In the left foot of a small flying robot a fan sits directly under the leg, and this part carries the foot from the leg's linkage. From the fan's vertical axis, level with its lower screws (x left, y back, z up, mm), the fan's duct is 38.9 across, ends at z 30 and has mounting faces at y ±23, with screws at x 0, z 0 and 21.5. Foot shells leave a gap of x ±7.3 at both ends; their end faces are at y ±25. The shin link pivots at y 41, z 23.7, between faces at x -17.55 and 4.45, and two rods pivot at y 0, z 34, with facing sides at x ±10.55. The pivots turn on sleeves 3 mm across, 3.5 long on the link's faces and 3 long on this part's; all screws are 2 mm thread-forming ones. The worst landing puts 8.4 N under the toes, at y -25. Twenty are made each year.

A toe landing levers the foot about its rear pivot: 8.4 N x 66 mm over the 41 mm to the rods gives 13.5 N in them. They act right above the fan, so the frame is an arch over the duct. It is 14 mm wide, which fits the gap between the shells but covers about half of the inlet.

Its legs are 2 mm thick and take two screws at each end of the duct. The crown grows to about 4 mm at the rods' boss. Behind the boss the crown's stress is highest at y 8, where it is 3.3 mm thick. There the shin's pivot bends it with 5.1 N x 33 mm, or about 7 MPa if the duct takes no share. The rear leg then bears more: between the crown and the bar that carries the pivot, its 2 mm take 5.1 N x 17 mm, or about 9 MPa. Printed ABS bears some 30 MPa along its layers, as in the leg, and about half of that across them, as in the crown, so both hold.

A bar behind the shells, 0.3 mm clear of them, carries two 3 mm lugs back to the shin's pivot. They sit off centre because the shin link does.

The piece prints in ABS with its front strip on the bed. The faces that the rods and the link run on are then upright and smooth, and the pivot eyes are drilled to 3.1 mm.

The part in FreeCAD (millimetres):

```python
"""Left foot frame."""

import FreeCAD as App
import Part
from FreeCAD import Vector

X = Vector(1, 0, 0)
Y = Vector(0, 1, 0)


def both(half):
    return (-half, half)


PILOT = 1.6
CLEAR = 2.2
LEAD_IN = 0.3
PLAY = 0.3  # between faces that move past each other
EYE_BORE = 3.1
ROD_SLEEVE = 3
TAB_Z = (17.6, 20)
CRADLE_FLOOR = 4.4
LEG_LINK, KNEE_PITCH, LEG_Y, THIGH_TOP, LEG_SERVO_X = 27, 34, 61, -28, 31
KNEE_Z = (THIGH_TOP - LEG_LINK, THIGH_TOP - LEG_LINK - KNEE_PITCH)
ANKLE_Z = KNEE_Z[1] - LEG_LINK
KNUCKLE_R, LUG_THICK = 4, 3
KNUCKLE_X = (LEG_SERVO_X - CRADLE_FLOOR, LEG_SERVO_X + TAB_Z[0])
LUG_X = [(KNUCKLE_X[0] - PLAY - LUG_THICK, KNUCKLE_X[0] - PLAY), (KNUCKLE_X[1] + PLAY, KNUCKLE_X[1] + PLAY + LUG_THICK)]
ROD_Y, ROD_TOP, ROD_THICK, ROD_WIDE = 20, -51.7, 2.4, 7
ROD_Z = (ROD_TOP, ROD_TOP - LEG_LINK, ROD_TOP - 2 * LEG_LINK)
UPPER_RODS = (28.5, 52)  # inner faces
LOWER_RODS = tuple(x + ROD_THICK + PLAY for x in UPPER_RODS)
KNEE_ARM_X = (LOWER_RODS[0] + ROD_THICK + PLAY, UPPER_RODS[1] - PLAY)
FOOT_AT = ((LOWER_RODS[0] + LOWER_RODS[1] + ROD_THICK) / 2, ROD_Y, -139.7)
FOOT_HALF_Y = 25
FOOT_STRIP_HALF = 7
FOOT_ROWS = (0, 21.5)
FOOT_ARCH = [(-25, -5), (-25, 41, 1.5), (3, 38), (25, 33, 2), (25, -5), (23, -5), (23, 30.8), (8, 33.6), (-4, 34.6), (-23, 38.4), (-23, -5)]
HEEL_Y, HEEL_Z = (FOOT_HALF_Y + PLAY, 29), (19.7, 30)


def block(x, y, z):
    return Part.makeBox(x[1] - x[0], y[1] - y[0], z[1] - z[0], Vector(x[0], y[0], z[0]))


def prism(outline, span):
    """An outline of (y, z) or (y, z, corner radius), extruded along x."""
    points = [Vector(span[0], p[0], p[1]) for p in outline]
    solid = Part.Face(Part.makePolygon(points + points[:1])).extrude(X * (span[1] - span[0]))
    for y, z, radius in (p for p in outline if len(p) == 3):
        corner = Vector(sum(span) / 2, y, z)
        solid = solid.makeFillet(radius, [e for e in solid.Edges if e.CenterOfMass.distanceToPoint(corner) < 1e-4])
    return solid


def rod(centre, d, span):
    """A cylinder along x."""
    return Part.makeCylinder(d / 2, span[1] - span[0], Vector(span[0], *centre), X)


def pilot(face, direction, depth):
    """A pilot hole with a lead-in, down from a face."""
    hole = Part.makeCylinder(PILOT / 2, depth, face, direction)
    return hole.fuse(Part.makeCone(PILOT / 2 + LEAD_IN, PILOT / 2, LEAD_IN, face, direction))


ANKLE_X = (KNEE_ARM_X[0], LOWER_RODS[1] - PLAY)


def make_left_foot_frame():
    ankle_x = [x - FOOT_AT[0] for x in ANKLE_X]
    rod_y, rod_z = ROD_Y - FOOT_AT[1], ROD_Z[2] - FOOT_AT[2]
    heel_x = (LUG_X[0][0] - FOOT_AT[0], LUG_X[1][1] - FOOT_AT[0])
    solids = [
        prism(FOOT_ARCH, both(FOOT_STRIP_HALF)),
        rod((rod_y, rod_z), ROD_WIDE, ankle_x),
        block(heel_x, HEEL_Y, (FOOT_ROWS[1] + 3, HEEL_Z[1])),
        block(both(FOOT_STRIP_HALF), (FOOT_HALF_Y - 1, HEEL_Y[1]), (FOOT_ROWS[1] + 3, HEEL_Z[1])),
    ]
    y, z = LEG_Y - FOOT_AT[1], ANKLE_Z - FOOT_AT[2]
    for span in LUG_X:
        solids.append(prism([(HEEL_Y[0], HEEL_Z[1]), (HEEL_Y[1], HEEL_Z[1]), (HEEL_Y[1] + 2.5, z + 2), (y + KNUCKLE_R, z + 4.2, 3), (y + KNUCKLE_R, z - KNUCKLE_R, 3), (HEEL_Y[1] + 3, HEEL_Z[0]), (HEEL_Y[0], FOOT_ROWS[1] + 3)], [x - FOOT_AT[0] for x in span]))
    piece = solids[0].multiFuse(solids[1:]).removeSplitter()

    # One bore through both lugs
    cuts = [rod((y, z), EYE_BORE, (heel_x[0] - 1, heel_x[1] + 1))]
    for x, s in zip(ankle_x, (-1, 1)):
        cuts.append(pilot(Vector(x, rod_y, rod_z), X * -s, 8 + 0.8 - ROD_SLEEVE))
    # Clearance holes through the front and back walls
    for row in FOOT_ROWS:
        cuts.append(Part.makeCylinder(CLEAR / 2, 2 * FOOT_HALF_Y, Vector(0, -FOOT_HALF_Y, row), Y))
    return piece.cut(cuts)


result = make_left_foot_frame()
Part.show(result)
```
